A plastic gearmotor is clamped to the outside of a plywood wall on each side of a small rover, and the wood must not crush and let the wheel lean. Design the piece that goes between them. From the wheel axis, with x along the motor, the gearbox's flat face runs from -11.5 to 25 mm and is 22.5 mm high. Its 5.4 mm shaft stub passes through at the origin, a 4 mm pip, 2 mm high, stands at x = 11.5, and two M3 screws pass at x = 20.5, 8.75 mm above and below. The wall offers wood from x = -22.5 onwards, and from 23 mm below the axis to 22 mm above. It has clear holes for the stub, the pip and the screws, and the screws' nuts sit on its bare inner face. The wheel carries about 3 N, 37 mm out from the wall, and the motor stalls at 0.04 N m. Left and right motors are mirrored; 20 pieces a year in all.

The gearbox alone would press on about 36 x 22 mm of wood. A flat steel plate of 60 x 42 mm spreads the clamping over nearly three times that area and still stays on the wall. I choose 1.5 mm DC01: stiff enough to spread the screws' pull, and thinner than the 2 mm pip, which can pass right through.

The plate guards only the outer face of the wood. Inside, a bare M3 nut would bear on about 15 mm², and a light 0.12 N m on the screw pulls some 200 N: 13 MPa, where plywood dents at 5 to 10 MPa. The wood would crush there and the clamping slacken. So I put a steel washer of 9 mm outside diameter, 0.8 mm thick, under each nut. It bears on about 55 mm², which brings the pressure down to about 4 MPa; tighten no harder than 0.12 N m. The 30 mm screws are long enough: gearbox, plate, wall, washer and nut take 19 + 1.5 + 5 + 0.8 + 2.4 = 28.7 mm.

Laser cutting suits 20 pieces a year, since every hole comes free with the outline. The stub gets 8 mm, so that it turns clear of the steel, the pip 5 mm and the screws 3.4 mm. All of these are symmetrical about the x axis, and so is the rest of the plate. Turned over, it fits the other side, and one drawing does for both.

Two rows of six 3.2 mm holes at 10 mm pitch and a slotted window near one end complete it. The corners have a 4 mm radius, and black paint keeps rust away.

CAD program (CadQuery, mm):

```python
"""Motor plate. Origin on the axle. It is the same both ways up, so one plate serves both sides."""

import cadquery as cq

BOLT_X = 20.5
BOLT_PITCH = 17.5
BOLTS = [(BOLT_X, s * BOLT_PITCH / 2) for s in (-1, 1)]
MODULE = 0.5
MESH_4 = (14, 32)
GEAR_X = MODULE * sum(MESH_4) / 2
PLATE_L, PLATE_H, PLATE_T, PLATE_R = 60, 42, 1.5, 4
PLATE_X = 8  # its middle, from the axle
PLATE_HOLE, PLATE_PITCH, PLATE_HOLES, PLATE_ROWS = 3.2, 10, 6, 34
WINDOW_W, WINDOW_H, WINDOW_R, WINDOW_SLOT_L = 6, 18, 0.8, 26
WINDOW_X = PLATE_X - PLATE_PITCH * (PLATE_HOLES - 1) / 2
STUB_HOLE, PIP_HOLE, BOLT_HOLE = 8, 5, 3.4
MOTOR_HOLES = [((0, 0), STUB_HOLE), ((GEAR_X, 0), PIP_HOLE), *[(p, BOLT_HOLE) for p in BOLTS]]

plate = (
    cq.Workplane("XY")
    .box(PLATE_L, PLATE_H, PLATE_T, centered=(True, True, False))
    .edges("|Z")
    .fillet(PLATE_R)
    .translate((PLATE_X, 0, 0))
    .faces(">Z")
    .workplane(origin=(PLATE_X, 0, 0))
    .rarray(PLATE_PITCH, PLATE_ROWS, PLATE_HOLES, 2)
    .hole(PLATE_HOLE)
)

window = (
    cq.Workplane("XY")
    .center(WINDOW_X, 0)
    .rect(WINDOW_W, WINDOW_H)
    .extrude(PLATE_T)
    .edges("|Z")
    .fillet(WINDOW_R)
)
slot = (
    cq.Workplane("XY")
    .center(WINDOW_X, 0)
    .slot2D(WINDOW_SLOT_L, PLATE_HOLE, 90)
    .extrude(PLATE_T)
)
plate = plate.cut(window).cut(slot)

for at, d in MOTOR_HOLES:
    plate = plate.faces(">Z").workplane(origin=(0, 0, 0)).pushPoints([at]).hole(d)

result = plate
```
